- Cross member of a forklift's carriage: two lift chains pull it up, and the tilt cylinder pushes against it.
- Datum: middle x 0, front edge of the carriage's side plates y 0, in mm.
- Side plates: inner faces at x ±185, from y -122 to 0.
- Chain anchors, M20: x ±80, y -72.5, 9.1 kN upward each.
- Two upright lugs, 25 thick, stand on top at x ±13 to ±38, with feet from y -84 to 4, welded all round. Together they pass on 39 kN to the rear, 55 above the shelf.
- The foot of a lift cylinder passes behind at y -98.
- In front, the tilting plate comes back to y 22.
- A valve and a junction box stand on two M6 screws each, at x ±130, y -50 ±36.
- 60 a year.

Everything that lifts and tilts the load meets in this plate, so it is a solid beam between the side plates: S355, 40 thick, plasma-cut, drilled and welded in.

It reaches from y -95, 3 short of the passing cylinder foot, to y 0 at the side plates. In the middle a nose runs out to y 15. There the lugs' feet end at 4, and the weld round them needs 11 of land. The tilting plate still clears the nose by 7.

The weakest place is at the chains' holes, where 79 of the depth remain. With the ends taken as hinged, the chains bend it with 0.96 kN m and the cylinder with 2.1 kN m. That makes about 93 MPa together, and the welded ends lower it. The lugs' twist adds some 35 MPa of shear in the full section, and more at the holes. S355 has ample reserve.

The anchors pass through 22 mm holes. The M6 holes are tapped through, so that no nuts have to be held below.

CAD program (CadQuery, mm):

```python
"""Carriage shelf. y counts from the truck's tail: the brief's y 0 lies at 1425. z 0 is the underside."""

import cadquery as cq

rail_wall = 18
outer_x = 320
roller_reach = 36
shim_t = 1
inner_rail_x = outer_x - rail_wall - roller_reach - shim_t
plate_t = 25  # thickness of the carriage's side plates
ram_y = 1280
sheave_d = 130
chain_x = 80
chain_t = 15
chain_reach = (sheave_d + chain_t) / 2
carriage_x = inner_rail_x - rail_wall - roller_reach - shim_t  # outer face of its cheeks
carriage_inside = carriage_x - plate_t
carriage_front = 1425
shelf_t = 40
shelf_rear = ram_y + 50
shelf_nose = 1440
valve_at = (130, 1375)
valve_holes = [(0, -36), (0, 36)]
CLEAR = {3: 3.4, 4: 4.5, 5: 5.5, 6: 6.6, 8: 9, 10: 11, 12: 13.5, 16: 17.5, 20: 22}
SIDES = (1, -1)


def symmetric(*corners):
    """An outline from its right half."""
    return [*corners, *[(-x, y) for x, y in reversed(corners)]]


def about(centre, points):
    return [(centre[0] + x, centre[1] + y) for x, y in points]


front_strand = ram_y + chain_reach

result = (
    cq.Workplane("XY")
    .polyline(
        symmetric(
            (carriage_inside, shelf_rear),
            (carriage_inside, carriage_front),
            (100, carriage_front),
            (55, shelf_nose),
        )
    )
    .close()
    .extrude(shelf_t)
    .edges("|Z")
    .edges(">>X[-2] or <<X[-2]")
    .fillet(60)
    .edges("|Z")
    .edges(">Y")
    .fillet(30)
    .faces(">Z")
    .workplane(origin=(0, 0, shelf_t))
    .pushPoints([(s * chain_x, front_strand) for s in SIDES])
    .hole(CLEAR[20])
    # at a thread's own size the holes are tapped
    .pushPoints([p for s in SIDES for p in about((s * valve_at[0], valve_at[1]), valve_holes)])
    .hole(6)
)
```
